Job: close a belt clamp from above so that the teeth can't climb out of their gaps. The clamp is an aluminium block, 96 x 62 mm, with a 30 mm toothed belt lying along its middle, back upward and flush with the block's top face.

Four M6 screws on a 70 x 46 mm rectangle, centred, pass through your part and the block into a threaded seat. The belt pulls with 1.1 kN from the drive plus its preload. The sloping tooth flanks turn some of that into lift, so take 1 kN upward along the middle. Fitters remove the part whenever a belt is changed, in a dusty hall. 240 a year.

With the belt flush, a flat plate is all that's needed: it bears on block and belt alike. I laser-cut it from 6 mm S235 to the block's own 96 x 62 outline.

The lift acts between two rows of screws 46 mm apart. 1 kN there gives 11.5 Nm, and 96 mm of 6 mm plate has a section modulus of 576 mm³, so the stress is 20 MPa. At 3 mm it would be 80 MPa with eight times the bow, and a bowed lid is what lets teeth ride up.

The holes are 7 mm, so that the four screws pass freely through the lid and find the block's holes. It is zinc-plated, since paint would be crushed under screw heads that are often undone.

The model, in CadQuery:

```python
"""Clamp lid."""

import cadquery as cq

BELT_PITCH = 8
CLAMP_HOLES = [(x, y) for x in (-35, 35) for y in (-23, 23)]
CLAMP_GAPS = 12

CLAMP_HALF = CLAMP_GAPS * BELT_PITCH / 2

result = (
    cq.Workplane("XY")
    .box(2 * CLAMP_HALF, 62, 6, centered=(True, True, False))
    .edges("|Z")
    .fillet(3)
    .faces(">Z")
    .workplane(origin=(0, 0, 6))
    .pushPoints(CLAMP_HOLES)
    .hole(7)
)
```
